Deep in the core of a five-tine grapple, one block shares the crane's oil among five cylinders, with tines at 0, 72, 144, 216 and 288 degrees, and houses a three-port counterbalance cartridge (ISO 7789, M27 × 2) that holds the grip. It stands on a 12.7 mm floor plate with a 20.4 mm centre hole and five 9 mm holes on a 70 mm circle, at 27 degrees and every 72 from there; ten G1/4 elbows reaching 22 mm out and two G1/2 elbows reaching 39 mm out turn all hoses upward, within 120 mm of the axis. The two feeds come down near 144 degrees, the pressure reaches 320 bar and the return flow 108 l/min, and 120 blocks are needed a year.

Hoses leave on all sides, so a round block suits better than a square one: I turn it from S355 bar, 114 mm across and 96 mm high, with the valve's cavity on the same axis.

The cavity doubles as the galleries. Closing oil enters at 45 mm height, passes the valve and reaches a 16 mm bore below it, where five ports at 17 mm height lead off. Opening oil fills the room round the valve's upper neck at 69 mm height, feeds five more ports there, and pilots the valve. No cross-drillings need plugs.

Each tine's two ports stand 9 degrees either side of its middle. Where the hoses rise, at 77 mm radius, that puts them 24 mm apart, so the lower hose passes the upper one's 19 mm nut. The large elbows' nuts reach about 110 mm from the axis.

A 20 mm pilot centres the block, and five M8 threads from below fall midway between the lower ports. It is zinc plated.

The part in CadQuery (millimetres):

```python
"""Distributor."""

import cadquery as cq
from math import radians, tan

TINES = 5
PITCH = 360 / TINES
LEAD = 1  # lead-in chamfers
FEED_AT = 2 * PITCH
OIL_D = 6
G14 = dict(name="G1/4", d=13.16, pitch=1.337, drill=11.8, stud=11, seat=23, hexagon=19, bore=5)
G12 = dict(name="G1/2", d=20.96, pitch=1.814, drill=19, stud=14, seat=34, hexagon=27, bore=11)
TAP_OVER, DRILL_OVER = 2.8, 6  # how far a port's thread and its tap drill go past the stud
MANIFOLD_D = 114
MANIFOLD_H = 96
MANIFOLD_PCD = 70
PILOT_D = 20
PILOT_L = 8
M8, M8_DRILL, MOUNT_TAP, MOUNT_DRILL = 8, 6.8, 15, 18
CLOSE_Z, INLET_Z, OPEN_Z, PORT_SPREAD, SEAT_R = 17, 45, 69, 9, 55
INLET_SPREAD = PITCH / 2 - PORT_SPREAD
VALVE_THREAD = 27
VALVE_CORE = 25
VALVE_TAP = 21
MOUTH_D = 29.4
MOUTH_L = 3.1
CAVITY_LANDS, LAND_LEAD = [(23, 33), (21, 58)], 20  # each sealing bore (H8), where its lead-in starts, and the lead-ins' angle
CAVITY_DRILL, CAVITY_FLOOR, GALLERY_D, GALLERY_FLOOR = 20, 71, 16, 85


def radii(points):
    """The half section of a round piece, from its (diameter, z) corners."""
    return [(d / 2, z) for d, z in points]


def spin(points):
    return cq.Workplane("XZ").polyline(radii(points)).close().revolve(360, (0, 0, 0), (0, 1, 0))


def drilled(d, depth):
    """A drilled hole with its 118 degree point, below z = 0."""
    return spin([(0, 0), (d, 0), (d, -depth), (0, -depth - d / 2 / tan(radians(59)))])


def tapped_port(size, passage):
    """The room of a BSP port: its seat above z = 0, its thread, tap drill and oil passage below."""
    seat_top = MANIFOLD_D / 2 - SEAT_R
    thread_end = -size["stud"] - TAP_OVER
    drill_end = -size["stud"] - DRILL_OVER
    point_end = drill_end - (size["drill"] - passage) / 2 / tan(radians(59))
    passage_end = 6 - SEAT_R
    return spin([
        (0, seat_top), (size["seat"], seat_top), (size["seat"], 0),
        (size["d"], 0), (size["d"], thread_end),
        (size["drill"], thread_end), (size["drill"], drill_end),
        (passage, point_end), (passage, passage_end), (0, passage_end),
    ])


def radial(part, angle, r, z):
    """On a round piece at that angle, with the part's z outward."""
    return part.rotate((0, 0, 0), (0, 1, 0), 90).translate((r, 0, z)).rotate((0, 0, 0), (0, 0, 1), angle)


MOUNT_AT = PITCH / 2 - PORT_SPREAD
CLOSE_PORTS = [(k * PITCH - PORT_SPREAD, CLOSE_Z, G14, OIL_D) for k in range(TINES)]
OPEN_PORTS = [(k * PITCH + PORT_SPREAD, OPEN_Z, G14, OIL_D) for k in range(TINES)]
INLETS = [(FEED_AT - INLET_SPREAD, OPEN_Z, G12, G12["bore"]), (FEED_AT + INLET_SPREAD, INLET_Z, G12, G12["bore"])]
MANIFOLD = [(PILOT_D - 2 * LEAD, -PILOT_L), (PILOT_D, LEAD - PILOT_L), (PILOT_D, 0), (MANIFOLD_D - 2 * LEAD, 0), (MANIFOLD_D, LEAD),
            (MANIFOLD_D, MANIFOLD_H - LEAD), (MANIFOLD_D - 2 * LEAD, MANIFOLD_H)]


def cavity_profile():
    """As bored, from the top face down: the O-ring's cone, the thread's core, and each land behind its lead-in."""
    throat = MOUTH_D - 2 * MOUTH_L * tan(radians(15))
    corners = [(MOUTH_D, 0), (throat, MOUTH_L), (VALVE_CORE, MOUTH_L + (throat - VALVE_CORE) / 2)]
    for d, depth in CAVITY_LANDS:
        before = corners[-1][0]
        corners += [(before, depth), (d, depth + (before - d) / 2 / tan(radians(LAND_LEAD)))]
    return [(d, MANIFOLD_H - depth) for d, depth in (*corners, (corners[-1][0], CAVITY_FLOOR))]


block = spin([(0, -PILOT_L), *MANIFOLD, *cavity_profile(), (0, MANIFOLD_H - CAVITY_FLOOR)])
block = block.cut(cq.Workplane("XY", origin=(0, 0, MANIFOLD_H)).circle(VALVE_THREAD / 2).extrude(-VALVE_TAP))
for d, depth in ((CAVITY_DRILL, CAVITY_FLOOR), (GALLERY_D, GALLERY_FLOOR)):
    block = block.cut(drilled(d, depth).translate((0, 0, MANIFOLD_H)))

for angle, z, size, passage in CLOSE_PORTS + OPEN_PORTS + INLETS:
    block = block.cut(radial(tapped_port(size, passage), angle, SEAT_R, z))

mount = spin([(0, 0), (M8, 0), (M8, MOUNT_TAP), (M8_DRILL, MOUNT_TAP), (M8_DRILL, MOUNT_DRILL),
              (0, MOUNT_DRILL + M8_DRILL / 2 / tan(radians(59)))]).translate((MANIFOLD_PCD / 2, 0, 0))
for k in range(TINES):
    block = block.cut(mount.rotate((0, 0, 0), (0, 0, 1), MOUNT_AT + k * PITCH))

result = block
```
